- A robot vacuum of up to 3 kg bumps into furniture at up to 0.3 m/s. This piece must touch first and leave no mark.
- It sits in a groove round the nose. Measured from the robot's vertical centre line and the floor, the groove's floor has radius 161.5 mm and runs from z 27 to z 34.
- The groove spans 83° to each side of the nose and has half-round ends. The hard skin beside it has radius 162.4 to 162.5 mm.
- Indoor use with daylight, dust and damp; years of small knocks.
- It must not peel at the ends.
- 100,000 a year.

At 0.3 m/s a 3 kg robot carries ½ × 3 × 0.3² = 0.14 J, so the contact face should be soft and stand clear of the hard skin. EPDM stays elastic in daylight and damp.

The section fills the 7 mm groove. Its outer face is crowned: 3 mm thick in the middle and 1.6 mm at the edges. The crown stands 2 mm proud and meets furniture first, while the low edges give little for a chair leg to catch. The ends are half round like the groove, so seen from the side they have no square corner to lift. A crown at full height to both tips would end in steps 2 mm above the skin. A chair leg that slides along the flank as the robot turns or backs could catch one and start a peel. So the outer face slopes down over the last 3 mm of each end to a thickness of 0.7 mm at the tip, which with its adhesive lies below the skin. The slope is short, because the strip must also be first to touch a wall alongside. Where it starts, at 81.9° from the nose, the full crown reaches 164.5 × sin 81.9° = 162.9 mm to the side, and the hard skin behind the strip reaches 162.5 mm. A slope longer than 5 mm would let the skin touch first.

It is pressed in a flat mould and bent round the nose. Half the thickness over the radius, 1.5/163, is a strain of 0.9 %, which adhesive in the groove can hold once the EPDM is primed. A curved mould about 330 mm across would gain nothing.

CAD program (CadQuery, mm):

```python
"""Buffer strip."""

from math import degrees
import cadquery as cq

RADIUS = 162.5
BUFFER_Z, BUFFER_ARC = (27, 34), 83
TIP_T, TIP_SLOPE = 0.7, 3  # thickness at each tip, and the length over which the outer face slopes down to it


def band(profile, z0, z1, arc):
    """A strip round the nose with half-round ends."""
    r, z = (z1 - z0) / 2 + 0.05, (z0 + z1) / 2
    end = arc - degrees(r / RADIUS)
    cutter = (
        cq.Workplane("YZ")
        .workplane(offset=140)
        .moveTo(0, z + r)
        .threePointArc((r, z), (0, z - r))
        .lineTo(0, z - r - 2)
        .lineTo(r + 12, z - r - 2)
        .lineTo(r + 12, z + r + 2)
        .lineTo(0, z + r + 2)
        .close()
        .extrude(35)
        .rotate((0, 0, 0), (0, 0, 1), 180 + end)
    )
    return (
        profile.revolve(2 * arc + 2, (0, 0, 0), (0, 1, 0))
        .rotate((0, 0, 0), (0, 0, 1), 179 - arc)
        .cut(cutter)
        .cut(cutter.mirror("XZ"))
    )


z0, z1 = BUFFER_Z
profile = (
    cq.Workplane("XZ")
    .moveTo(RADIUS - 1, z0)
    .lineTo(RADIUS + 0.6, z0)
    .threePointArc((RADIUS + 2, (z0 + z1) / 2), (RADIUS + 0.6, z1))
    .lineTo(RADIUS - 1, z1)
    .close()
)
strip = band(profile, z0, z1, BUFFER_ARC)

# The tips lie below the skin, so that nothing catches them; the wedge runs on past both ends of the slope
tip, rise = RADIUS - 1 + TIP_T, 3 - TIP_T
wedge = (
    cq.Workplane("XY")
    .workplane(offset=z0 - 1)
    .polyline([(tip - rise, TIP_SLOPE), (tip + 2 * rise, -2 * TIP_SLOPE), (tip + 2 * rise, TIP_SLOPE)])
    .close()
    .extrude(z1 - z0 + 2)
    .rotate((0, 0, 0), (0, 0, 1), 180 + BUFFER_ARC)
)

result = strip.cut(wedge).cut(wedge.mirror("XZ"))
```
